A robot's camera frame hangs beside the posts that carry it and must come off for transport. This part joins one camera upright to one post.

- Post and upright are 38.1 mm square aluminium tubes with 2 mm walls. They stand side by side, touching, with their front faces flush.
- Free height on those faces: 70 mm, from a cross rail below to the post's top.
- Either tube can be given M6 threads on its centre line.
- Load: 120 N downward, 100 mm outboard of the post's axis. A smaller tie lower down helps, but don't count on it.
- Small errors in the welded frames must be taken up here.
- It is handled at every removal, outdoors.
- Make ten a year.

Two flush faces can be bridged by a flat plate, so I laser-cut one from 3.04 mm 5052. It is 76.2 mm wide, exactly both tubes, and 62 mm high, which fits the 70 mm.

Four M6 screws hold it, two in each tube: 38.1 mm apart across, on the tubes' centre lines, and 34 mm apart in height. The two rows turn the load's moment into a couple: 120 × 100 / 34 = 350 N on each of the post's screws, and less on the upright's.

At the weakest section, through a pair of holes, the bending stress is under 8 MPa, so the thickness is ample.

The 6.6 mm holes leave 0.6 mm of play for the welded frames to find their place before the screws are tightened. Corners have a 2 mm radius, and tumbling takes off the edges.

CAD program (CadQuery, mm):

```python
"""Tie plate."""

import cadquery as cq

T = 3.04  # 5052 sheet
TUBE = 38.1
CLEAR = {3: 3.4, 4: 4.5, 5: 5.5, 6: 6.6, 8: 9, 10: 11}  # clearance holes, ISO 273
TIE_PLATE_H = 62
TIE_ROWS = 34

result = (
    cq.Workplane("XY")
    .box(2 * TUBE, TIE_PLATE_H, T, centered=(True, True, False))
    .edges("|Z")
    .fillet(2)
    .faces(">Z")
    .workplane(origin=(0, 0, T))
    .rarray(TUBE, TIE_ROWS, 2, 2)
    .hole(CLEAR[6])
)
```
